To time muscle stimulation, a sensor measures the knee's angle on the outside of the leg. This part holds the sensor's upper half in line with the thigh. Heights are above the knee's axis, along the thigh.

- Sensor: round body of 13 mm radius on the axis. Its mounting tab, 18 mm wide, reaches up from 13 to 45 mm and is taped on.
- An elastic cuff, 94 mm wide, holds the part to the leg, centred at 100 mm.
- A slotted strip 24 mm wide comes down from the hip. Two M4 screws with 15 mm thumb nuts clamp this part to it, at 170 and 205 mm, and let it slide for other legs.
- It should follow the thigh's curve but not bend in the direction in which the knee swings.
- 120 a year, wiped with disinfectant.

A thin flat strip bends easily one way only, which is what the leg needs. I make it of ABS sheet 2 mm thick and 36 mm wide, laser-cut. It is (36 / 2)² = 324 times stiffer in the plane of the knee's swing than across it, so it lies against the thigh and still keeps the sensor in line.

It runs from 15 to 220 mm above the axis, 205 mm long. The lower end clears the sensor's body by 2 mm and leaves 30 mm for the taped tab. The upper end lies 15 mm past the last screw.

Two 4.5 mm holes, 35 mm apart, take the clamp screws. Two screws stop the paddle from turning on the strip. Cuff, nuts and tab have separate places along it. The corners are rounded to 4 mm for the skin's sake.

CAD program (OpenSCAD, mm):

```openscad
// Knee paddle. x runs down the thigh from the paddle's upper end, which lies 220 mm above the knee's axis; z points away from the leg.
// THIGH_L, PADDLE_TOP and PADDLE_SCREWS are measured down from the hip's axis, with the knee's axis at THIGH_L.

$fn = 96;

LEG_T = 2;
STRIP_GAP = 15;
THIGH_L = 505;
PADDLE_TOP = 285;
PADDLE_W = 36;
PADDLE_SCREWS = [300, 335];
PADDLE_HOLE = 4.5;
STRIP_R = 4;

eps = 0.5;

module flat_strip(length, width, t, r) {
    linear_extrude(t)
        translate([r, r - width / 2])
            offset(r)
                square([length - 2 * r, width - 2 * r]);
}

difference() {
    flat_strip(THIGH_L - STRIP_GAP - PADDLE_TOP, PADDLE_W, LEG_T, STRIP_R);
    for (x = PADDLE_SCREWS)
        translate([x - PADDLE_TOP, 0, -eps])
            cylinder(d = PADDLE_HOLE, h = LEG_T + 2 * eps);
}
```
